The lower half of a benchtop instrument's housing carries its main board and rear connector plate, and closes the shell from below. Datum: bench level, middle of the front edge; x across, y back, z up, in mm.

The shell's screw bosses end at (±45, 45, 48) and (±55, 258, 76) and take 2.9 mm tapping screws from below. Its lower edge lies at z 18 in front, climbs between y 143 and 175, and runs at z 74 behind; inside, it is 135.5 wide at z 78. The board's holes are at x ±42.5, y 218 and 267, its underside at z 14. The connector plate, 110 x 60, is centred at z 38 inside the back, with M3 screws at ±50.5 and ±22; its plugs fill 86 x 41. Two 16 mm pulleys turn at y 124 and 183, up to z 24.5, under a frame at z 27; loose leads pass beside them. Four 3 mm feet go underneath. 2,000 a year.

Bosses, towers and a belt wall in one piece call for moulding. PC-ABS is stiff, and walls of 2.5 mm with 1° of draft suit it.

The edge follows the shell: it lies at z 20.5 in front, where a lip enters the shell, and at z 78 behind, where its top 4 mm reach up into the shell. Four hollow towers, 11 mm across with 1.9 mm walls, rise to the shell's bosses, so short screws reach them from below.

A 1.5 mm wall rings the pulleys and keeps leads off the belt. It is 20.6 mm wide inside, about 2 mm clear of the pulleys on each side, and stops at z 26, 1 mm under the frame. Four 6 mm bosses hold the board.

The 92 x 50 mm window at the back clears all plugs and leaves a border for the plate's screws. It lies across the mould's pull, so a slide forms it. Two ribs stiffen the floor.

The part in build123d (millimetres):

```python
"""Tray."""

import functools
import math
from build123d import *

WALL, DRAFT, SLIM_DRAFT = 2.5, 1, 0.5
FOOT_H = 3
BOSS_D, PILOT, CLEAR = 6, 2.3, 3.2  # boss, pilot and clearance hole of a 2.9 tapping screw
TOWER_D, TOWER_WALL = 11, 1.9  # hollow screw towers of the trays
M3_CLEAR = 3.4


def lean(height, angle=DRAFT):
    return height * math.tan(math.radians(angle))


RIM_Z = 18
HUMP_Z = 141
BACK_Y = 297.5
WAIST, CREASE_Y, SWELL = 71.3, 249, 0.8  # behind the crease the sides stand out by the swell
SHELL_PLAN = [(76.6, -10), (76.6, 86), (WAIST, 140), (WAIST, CREASE_Y), (WAIST + SWELL, CREASE_Y + SWELL), (WAIST + SWELL, BACK_Y)]  # right half, at the rim
GUARD_W, GUARD_WALL, GUARD_TOP = 20.6, 1.5, 26  # the tray's wall round belt and pulleys, which ends 1 under the drive frame
SKIRT_Y = (143, 175)  # where the shell's edge climbs from the rim to the skirt
TRAY_W = 132.6
TRAY_Y = (19.5, 292.5)
TRAY_TOP = 78
HOUSING_SCREWS = [(s * x, y, z) for x, y, z in ((45, 45, 48), (55, 258, 76)) for s in (-1, 1)]  # z: where tower and boss meet
PORT_WINDOW = (92, 50)
REAR_PLATE_Z = 38
REAR_SCREWS = [(a * 50.5, b * 22) for a in (-1, 1) for b in (-1, 1)]
MAIN_Z = 14
MAIN_SCREWS = [(s * 42.5, y) for s in (-1, 1) for y in (218, 267)]
AXIS_Y = 124
PULLEY_TEETH = 20
BELT_TEETH = 79
BELT_PITCH = 2
BELT_SPAN = (BELT_TEETH - PULLEY_TEETH) * BELT_PITCH / 2
CUT = Mode.SUBTRACT


def inset(points, t):
    """A counter-clockwise outline, moved in by t."""
    moved = []
    for a, b, c in zip(points[-1:] + points, points, points[1:] + points[:1]):
        n, m = (Vector(p[1] - q[1], q[0] - p[0]).normalized() for p, q in ((a, b), (b, c)))
        corner = Vector(b) + (n + m) * (t / (1 + n.dot(m)))
        moved.append((corner.X, corner.Y))
    return moved


def across(points, half=150):
    """A side outline (y, z), extruded across; a corner (y, z, radius) is blended."""
    with BuildPart() as prism:
        with BuildSketch(Plane.YZ) as side:
            Polygon(*[corner[:2] for corner in points], align=None)
            for y, z, radius in (corner for corner in points if len(corner) > 2):
                fillet(side.vertices().sort_by_distance((y, z, 0))[0], radius)
        extrude(amount=half, both=True)
    return prism.part


def block(width, y0, y1, wide, narrow, radius=0, draft=DRAFT, x=0):
    """A drafted block that has its sizes at height wide and tapers toward height narrow."""
    with BuildPart() as solid:
        with BuildSketch(Plane((x, (y0 + y1) / 2, wide), (1, 0, 0), (0, 0, narrow - wide))):
            RectangleRounded(width, y1 - y0, radius) if radius > 0 else Rectangle(width, y1 - y0)
        extrude(amount=abs(narrow - wide), taper=draft)
    return solid.part


def post(d, tip, root, at=(0, 0), draft=SLIM_DRAFT):
    """A round boss or core pin, d across at height tip and wider toward height root."""
    height, plane = abs(root - tip), Plane((*at, tip), z_dir=(0, 0, root - tip))
    return Solid.make_cone(d / 2, d / 2 + lean(height, draft), height, plane) if draft else Solid.make_cylinder(d / 2, height, plane)


def pilot(d, mouth, floor, at):
    """The cored hole of a tapping screw, d across at its mouth."""
    return post(d - 2 * lean(abs(floor - mouth), SLIM_DRAFT), floor, mouth, at)


def screw_tower(at, top):
    """Outside and hollow of a tray's screw tower."""
    return post(TOWER_D, top, FOOT_H + 1, at), [post(TOWER_D - 2 * TOWER_WALL, top - WALL, FOOT_H - 1, at), post(CLEAR, top + 1, top - WALL - 1, at, 0)]


TRAY_EDGE = [(-50, RIM_Z + WALL), (SKIRT_Y[0] - 4, RIM_Z + WALL), (SKIRT_Y[1] - 3, TRAY_TOP), (350, TRAY_TOP)]
REAR = Location((0, TRAY_Y[1] - WALL + lean(REAR_PLATE_Z - FOOT_H), REAR_PLATE_Z), (90 - DRAFT, 0, 0))  # z points into the housing


def below(edge, low=-40):
    """All that lies under a side line."""
    return across([(edge[0][0], low), (edge[-1][0], low), *edge[::-1]])


@functools.cache
def shell_plan(t):
    """The shell's drafted sides and back, t under their skin."""
    outline = SHELL_PLAN + [(-x, y) for x, y in SHELL_PLAN[::-1]]
    with BuildPart() as sides:
        with BuildSketch(Plane.XY.offset(RIM_Z - 8)) as plan:
            Polygon(*inset(outline, t - lean(8)), align=None)
            fillet(plan.vertices().group_by(Axis.Y)[-1], 7 - t)
        extrude(amount=HUMP_Z, taper=DRAFT)
    return sides.part


@functools.cache
def tray_body(t):
    grow = 2 * lean(TRAY_TOP + 5 - FOOT_H) - 2 * t
    return block(TRAY_W + grow, TRAY_Y[0] - grow / 2, TRAY_Y[1] + grow / 2, TRAY_TOP + 5, FOOT_H + t, 7 - t)


def port_window(reach):
    """The window of the rear plate and its screw holes."""
    with BuildPart() as window:
        with BuildSketch(Plane.XZ.offset(-REAR.position.Y + 1).shift_origin((0, REAR.position.Y - 1, REAR_PLATE_Z))):
            RectangleRounded(*PORT_WINDOW, 3)
            with Locations(*REAR_SCREWS):
                Circle(M3_CLEAR / 2)
        extrude(amount=-reach)
    return window.part


with BuildPart() as tray:
    add(tray_body(0))
    fillet(tray.faces().sort_by(Axis.Z)[0].edges(), 1.5)
    add(shell_plan(WALL + 0.3) & across([(TRAY_Y[0] + 5, RIM_Z), (SKIRT_Y[0] - 8, RIM_Z), (SKIRT_Y[0] - 8, RIM_Z + WALL), (TRAY_Y[0] + 5, RIM_Z + WALL)]))  # lip inside the shell
    add(tray_body(WALL), mode=CUT)
    add(below(TRAY_EDGE), mode=Mode.INTERSECT)
    for x, y, z in HOUSING_SCREWS:
        outside, hollow = screw_tower((x, y), z)
        add(outside)
        add(hollow, mode=CUT)
    for at in MAIN_SCREWS:
        add(post(BOSS_D, MAIN_Z, FOOT_H + 1, at))
        add(pilot(PILOT, MAIN_Z, FOOT_H + 2, at), mode=CUT)
    for y in (70, 205):  # floor ribs
        add(block(TRAY_W - WALL, y - 0.8, y + 0.8, FOOT_H + 1, FOOT_H + 8, 0, SLIM_DRAFT))
    for width, taper, mode in ((GUARD_W + 2 * GUARD_WALL, -SLIM_DRAFT, Mode.ADD), (GUARD_W, SLIM_DRAFT, CUT)):  # belt guard
        with BuildSketch(Plane.XY.offset(GUARD_TOP)):
            with Locations((0, AXIS_Y + BELT_SPAN / 2)):
                SlotCenterToCenter(BELT_SPAN, width, 90)
        extrude(amount=FOOT_H + WALL - GUARD_TOP, taper=taper, mode=mode)
    add(port_window(6), mode=CUT)

result = tray.part
```
